Servo motor shaft, 5,000 a year. z runs rearward from the shoulder where the customer's hub stops.

- Output end: 19 k6, z -40 to 0, key 6 x 6 x 32 centred at z -20, M6 centre thread.
- PTFE seal lip on 20 mm, z 1.5 to 8.5.
- Bearing 20 x 14 from z 10.5, fixed both ways, with a 1.2 mm circlip in front.
- Balance ring, bore 27, z 33 to 36, fitted from the front.
- Rotor sheets, bore 24, z 36 to 94, then a ring to z 97. The sheets have a tab 2.94 wide and 0.7 high that sets their angle.
- Bearing 15 x 11 from z 100.
- Resolver rotor, bore 12, z 116 to 132, same tab but only from z 122 to 130, M10 x 0.75 nut behind it.

Loads: 500 N across at z -20, 1,400 N along, 10 N m. The bearings' middles are 88 mm apart. Speed 3,500 rpm.

Nearly everything on this shaft is round and pushed on from an end, so diameters fall both ways from a 27 mm collar, and bearings, core and resolver stop on steps. It is turned from C45 bar, which can be induction hardened under the seal lip. The bearing seats are ground between centres to k5.

The side load stresses it most at the 19.4 mm relief under the front bearing's rear edge. There 17.6 N m gives 25 MPa, so the bearing bores set the diameters, not strength.

The collar and the rotor seat are 0.06 over size for a press fit. Two grooves, 3 wide and 0.85 deep, lie in line with the output key and take the tabs of sheets and resolver. Both run out to the rear, so the parts slide straight on. Reliefs at the ground shoulders give the wheel room to run out and let the rings seat square. The edge that the seal passes is a slim cone, 0.15 high over 0.5 long.

CAD program (CadQuery, mm):

```python
"""Shaft."""

import math
import cadquery as cq

NOSE = 0.5
SHAFT_TAP = (6, 1, 16, 21)  # DIN 332 form D
FRONT_BEARING, FRONT_BEARING_Z = (20, 47, 14, 28.6), 10.5  # 6204: bore, outside, width, inner ring
REAR_BEARING, REAR_BEARING_Z = (15, 35, 11, 21.4), 100  # 6202
FRONT_SHOULDER_Z = FRONT_BEARING_Z + FRONT_BEARING[2]
SHAFT_CLIP = (19, 1.3, 1.2)  # DIN 471
GRIP = 0.02
FRONT_SEAT_D = FRONT_BEARING[0] + 0.007
REAR_SEAT_D = REAR_BEARING[0] + 0.005
STACK_Z, STACK_L = 36, 58
STACK_END = STACK_Z + STACK_L
CORE_BORE = 24
CORE_FIT = 0.06
RING_T = 3  # balance rings
END_D, END_L = 19, 40  # IEC 60072 shaft end, k6
KEY_W, KEY_L, KEYWAY_DEPTH, KEY_Z = 6, 32, 3.5, -20  # DIN 6885 A
CENTRE_D, CENTRE_BORE, CENTRE_DEPTH = 9.6, 6.4, 5  # DIN 332 form D
END_K6, SHOULDER_LEAD_IN = 0.008, (0.15, 0.5)  # the middle of k6; the edge that the seal's lip passes
COLLAR_D, STEP_D, NECK_D, TAIL_D = 27, 19.5, 14.4, 11.98
CLOCK_W, CLOCK_DEPTH = 3, 0.85  # grooves in line with the key
RELIEF_W, RELIEF_DEPTH = 1.5, 0.3  # at ground shoulders
NUT_D = 10
TAIL_END, TAIL_CENTRE_D = 137.5, 3
WEB_Z = 116
RESOLVER_HUB = 12
RESOLVER_L = 16
RESOLVER_END = WEB_Z + RESOLVER_L
RESOLVER_TAB = (6, 8)


def slope(degrees):
    return math.tan(math.radians(degrees))


def turned(points):
    """A half section through points (r, z), revolved about z."""
    return cq.Workplane("XZ").polyline(points).close().revolve(360, (0, 0, 0), (0, 1, 0))


def top_plane(x, y, z):
    """A plane through a point, facing up."""
    return cq.Plane(origin=(x, y, z), xDir=(1, 0, 0), normal=(0, 1, 0))


CORE_END, SEAT_END, THREAD_Z = STACK_END + RING_T, REAR_BEARING_Z + REAR_BEARING[2] + 0.5, RESOLVER_END - 1
GROUND_END_D, COLLAR_R = END_D + END_K6, (COLLAR_D + CORE_FIT) / 2
SHAFT_FRONT = [  # shaft end, its shoulder, seal track and bearing seat, collar
    (GROUND_END_D / 2 - 0.5, -END_L), (GROUND_END_D / 2, 0.5 - END_L), (GROUND_END_D / 2, 0), (FRONT_SEAT_D / 2 - SHOULDER_LEAD_IN[0], 0), (FRONT_SEAT_D / 2, SHOULDER_LEAD_IN[1]),
    (FRONT_SEAT_D / 2, FRONT_SHOULDER_Z), (COLLAR_R - 0.3, FRONT_SHOULDER_Z), (COLLAR_R, FRONT_SHOULDER_Z + 0.8), (COLLAR_R, STACK_Z)]
SHAFT_REAR = [  # from the tail: thread, resolver seat, neck, bearing seat, step, core seat
    (NUT_D / 2 - 0.6, TAIL_END), (NUT_D / 2, TAIL_END - 0.6), (NUT_D / 2, THREAD_Z), (TAIL_D / 2 - 0.3, THREAD_Z), (TAIL_D / 2, THREAD_Z - 0.5), (TAIL_D / 2, WEB_Z),
    (NECK_D / 2, WEB_Z), (NECK_D / 2, SEAT_END + 0.8), (REAR_SEAT_D / 2, SEAT_END), (REAR_SEAT_D / 2, REAR_BEARING_Z), (STEP_D / 2, REAR_BEARING_Z),
    (STEP_D / 2, CORE_END + 1), (CORE_BORE / 2 - 0.4, CORE_END + 1), ((CORE_BORE + CORE_FIT) / 2, CORE_END), ((CORE_BORE + CORE_FIT) / 2, STACK_Z)]
SHAFT_GROOVES = [  # root diameter, front flank, width
    (END_D - RELIEF_DEPTH, -RELIEF_W, RELIEF_W),
    (SHAFT_CLIP[0], FRONT_BEARING_Z - SHAFT_CLIP[1], SHAFT_CLIP[1]),
    (FRONT_BEARING[0] - 2 * RELIEF_DEPTH, FRONT_SHOULDER_Z - RELIEF_W, RELIEF_W),
    (CORE_BORE - 2 * RELIEF_DEPTH, STACK_Z, RELIEF_W),
    (REAR_BEARING[0] - 2 * RELIEF_DEPTH, REAR_BEARING_Z, RELIEF_W),
    (TAIL_D - 2 * RELIEF_DEPTH, WEB_Z, RELIEF_W),
    (NUT_D - 1.2, THREAD_Z, RELIEF_W)]
CLOCK_GROOVES = [  # floor's height, and the middles of the two round ends; both run out to the rear
    (CORE_BORE / 2 - CLOCK_DEPTH, STACK_Z, CORE_END + 1), (RESOLVER_HUB / 2 - CLOCK_DEPTH, WEB_Z + RESOLVER_TAB[0] - 1, THREAD_Z)]

shaft = turned([(0, -END_L), *SHAFT_FRONT, *SHAFT_REAR[::-1], (0, TAIL_END)])
shaft = (
    shaft.edges("%CIRCLE")
    .filter(lambda e: abs(e.radius() - STEP_D / 2) < 1e-3 and abs(e.Center().z - (CORE_END + 1)) < 1e-3)
    .fillet(NOSE)
)

for root, z, width in SHAFT_GROOVES:
    groove = (
        cq.Workplane("XZ")
        .moveTo(root / 2, z)
        .rect(1, width, centered=False)
        .revolve(360, (0, 0, 0), (0, 1, 0))
    )
    shaft = shaft.cut(groove)

# tapped centre hole
tap_d, pitch, thread, depth = SHAFT_TAP
core_r = (tap_d - pitch) / 2
centre_hole = turned([
    (0, 0),
    (CENTRE_D / 2, 0),
    (CENTRE_BORE / 2, (CENTRE_D - CENTRE_BORE) / 2 / slope(30)),
    (CENTRE_BORE / 2, CENTRE_DEPTH),
    (tap_d / 2, CENTRE_DEPTH),
    (tap_d / 2, thread),
    (core_r, thread),
    (core_r, depth),
    (0, depth + core_r * slope(20)),
])
shaft = shaft.cut(centre_hole.translate((0, 0, -END_L)))

# centre for grinding
shaft = shaft.cut(turned([(0, TAIL_END), (TAIL_CENTRE_D / 2, TAIL_END), (0, TAIL_END - TAIL_CENTRE_D / 2 / slope(30))]))

keyway = (
    cq.Workplane(top_plane(0, END_D / 2 - KEYWAY_DEPTH, KEY_Z))
    .slot2D(KEY_L, KEY_W - GRIP, 90)
    .extrude(KEY_W)
)
shaft = shaft.cut(keyway)

for floor, start, end in CLOCK_GROOVES:
    groove = (
        cq.Workplane(top_plane(0, floor, (start + end) / 2))
        .slot2D(end - start + CLOCK_W, CLOCK_W, 90)
        .extrude(CLOCK_W)
    )
    shaft = shaft.cut(groove)

result = shaft
```
